This is the housing of a small hand-set needle valve for clean gas between 0.001 mbar and 1.5 bar; 2,000 are needed a year. Heights here are from the crossing of the flow axis and the upright stem axis. Two adapters with R1/4 taper threads screw in along the flow axis at 12 N m, their tips ending 12 mm from the stem axis and 8 mm inside the housing. The M8 x 1 stem has its thread from 4.6 to 11.5 mm when shut and rises 4 mm; its 59 degree cone shuts a 3.5 mm orifice at -1.3 mm with up to 1.5 kN, and its needle reaches down to -4.9 mm. A 9.95 mm washer rests at 15.5 mm, with packing and gland above it up to 22 mm. An M14 x 1 nut, reaching from 14.8 mm to its roof at 22 mm, presses them down with 2 kN and must be able to follow 1 mm of wear. Gas enters below the orifice and leaves above it, and the user must see its direction.

I mill the housing from 304 flat bar: an 18 mm cube with 16.8 mm bosses, 40 mm over both, and a neck that ends 20.8 mm above the flow axis. That neck stops 1.2 mm below the nut's roof, which leaves the wear allowance.

The ports are parallel Rp1/4, threaded to 9.9 mm from the stem axis, so the adapters' tips stay 2.1 mm short of the thread's end. Two 3.5 mm passages slope at 18 degrees, which lets a drill reach them through the port mouths. One drops to a blind well under the seat, leaving 1.4 mm of floor; the other rises into the chamber.

The 60 degree seat is one degree wider than the cone, so contact starts at the orifice's edge. It can spread to 10.4 mm² at most, where 1.5 kN would make about 140 MPa. Seat, M8 thread and 10 mm packing bore are turned last in one chucking, to share one axis. Under the neck's thread a 1.6 mm relief gives the tool its run-out. An arrow 0.15 mm deep marks the flow.

The part in CadQuery (millimetres):

```python
"""Body."""

from math import radians, tan
import cadquery as cq

EDGE = 0.2  # broken edges
CHAMFER = 0.4
LEAD_IN = 0.7  # chamfer where a thread starts
ROOT_R = 0.4  # turned inside corners
POINT, JIG_POINT = 140, 118  # drill points on the lathe and in the jig
RELIEF_W = 1.6  # thread reliefs, wide enough for the tool's run-out
PIPE_D = 13.157
CUBE, BODY_L, BOSS_D = 18, 40, 16.8
NECK_D = 14
NECK_RELIEF_D = 12.7
NECK_TOP = 20.8
PORT_CORE, PORT_DEPTH, PORT_THREAD = 11.5, 12.2, 10.1
PACKING_D, STEP_Z = 10, 15.5  # packing bore and its floor
STEM_THREAD, STEM_PITCH = 8, 1  # M8 x 1, with a film of PFPE vacuum grease
CHAMBER_D, CHAMBER_Z = STEM_THREAD - STEM_PITCH, 0.4
TAP_Z = CHAMBER_Z + 1.5 * STEM_PITCH
ORIFICE, SEAT_Z, SEAT_ANGLE = 3.5, -1.3, 60  # the seat widens to 5 at the chamber's floor
WELL_D, WELL_Z, REAM_Z = 3.3, -7, -6.4  # blind hole under the seat
PASSAGE_D, PASSAGE_SLOPE = 3.5, 18
INLET_Z, OUTLET_Z = -5.9, 3.5  # where the passages aim at the stem axis
OUTLET_SHORT = 2.5  # the outlet passage ends this far from the stem axis
ARROW_L, ARROW_W, ARROW_SHAFT, ARROW_Z = 12, 2.8, 1.4, 2
ARROW_HEAD, ARROW_TAIL, ARROW_NOTCH, ARROW_BLEND = 4, 4.2, 1.7, 0.9
ENGRAVE_DEPTH, ENGRAVE_ANGLE = 0.15, 90
NOSE_D = 5.5


def rise(run, angle):
    return run * tan(radians(angle))


def point(d, angle=POINT):
    """Height of a cone of that diameter and included angle."""
    return rise(d / 2, 90 - angle / 2)


ARROW_SIDE = [(-ARROW_L / 2, ARROW_W / 2), (ARROW_TAIL - ARROW_L / 2, ARROW_W / 2), (ARROW_TAIL + ARROW_BLEND - ARROW_L / 2, ARROW_SHAFT / 2),
              (ARROW_L / 2 - ARROW_HEAD, ARROW_SHAFT / 2), (ARROW_L / 2 - ARROW_HEAD, ARROW_W / 2)]
ARROW = [(ARROW_NOTCH - ARROW_L / 2, 0), *ARROW_SIDE, (ARROW_L / 2, 0), *[(x, -y) for x, y in reversed(ARROW_SIDE)]]
ALONG_X = cq.Plane(origin=(0, 0, 0), xDir=(0, 0, 1), normal=(0, 1, 0))


def turned(half_section, plane="XZ"):
    """Solid of revolution from (radius, height) points."""
    return cq.Workplane(plane).polyline(half_section).close().revolve(360, (0, 0, 0), (0, 1, 0))


def drill_end(d, at, way=-1, angle=POINT):
    """The cone that a drill leaves beyond its full diameter."""
    return [(d / 2, at), (0, at + way * point(d, angle))]


end = BODY_L / 2
body = (
    cq.Workplane("XY")
    .box(CUBE, CUBE, CUBE)
    .union(cq.Workplane("YZ").circle(BOSS_D / 2).extrude(end, both=True))
    .edges("%CIRCLE").edges(">>X[1] or >>X[-2]").fillet(ROOT_R)
    .faces("<X or >X").edges().chamfer(CHAMFER)
)

# Neck with its thread relief
body = body.union(turned([
    (0, CUBE / 2), (NECK_RELIEF_D / 2, CUBE / 2), (NECK_RELIEF_D / 2, CUBE / 2 + RELIEF_W), (NECK_D / 2, CUBE / 2 + RELIEF_W),
    (NECK_D / 2, NECK_TOP - LEAD_IN), (NECK_D / 2 - LEAD_IN, NECK_TOP), (0, NECK_TOP)]))

# Rp1/4 ports
port = turned([
    (0, end), (PIPE_D / 2 + CHAMFER, end), (PIPE_D / 2, end - CHAMFER), (PIPE_D / 2, end - PORT_THREAD),
    (PORT_CORE / 2, end - PORT_THREAD), *drill_end(PORT_CORE, end - PORT_DEPTH)], ALONG_X)
body = body.cut(port).cut(port.mirror("YZ"))

# Packing bore, stem thread and chamber
body = body.cut(turned([
    (0, NECK_TOP), (PACKING_D / 2 + EDGE, NECK_TOP), (PACKING_D / 2, NECK_TOP - CHAMFER), (PACKING_D / 2, STEP_Z),
    (STEM_THREAD / 2, STEP_Z), (STEM_THREAD / 2, TAP_Z), (CHAMBER_D / 2, TAP_Z), *drill_end(CHAMBER_D, CHAMBER_Z)]))

# Seat, orifice and the well under it
seat_top = SEAT_Z + point(NOSE_D - ORIFICE, SEAT_ANGLE)
body = body.cut(turned([
    (0, seat_top), (NOSE_D / 2, seat_top), (ORIFICE / 2, SEAT_Z), (ORIFICE / 2, REAM_Z), (WELL_D / 2, REAM_Z),
    *drill_end(WELL_D, WELL_Z)]))

# The inlet passage runs down under the seat, the outlet passage up into the chamber
for z, tilt, short in ((INLET_Z, PASSAGE_SLOPE - 90, 0), (OUTLET_Z, PASSAGE_SLOPE + 90, OUTLET_SHORT)):
    passage = turned([(0, end), (PASSAGE_D / 2, end), *drill_end(PASSAGE_D, short, angle=JIG_POINT)])
    body = body.cut(passage.rotate((0, 0, 0), (0, 1, 0), tilt).translate((0, 0, z)))

# Flow arrow: a V-groove along its outline
path = cq.Wire.makePolygon([cq.Vector(x, -CUBE / 2, ARROW_Z + y) for x, y in ARROW], close=True)
half = rise(ENGRAVE_DEPTH, ENGRAVE_ANGLE / 2)
vee = (
    cq.Workplane(cq.Plane(origin=path.startPoint(), xDir=(0, 1, 0), normal=path.tangentAt(0)))
    .polyline([(0, -half), (0, half), (ENGRAVE_DEPTH, 0)])
    .close()
    .sweep(path, transition="round", clean=False)
)
body = body.cut(vee)

result = body
```
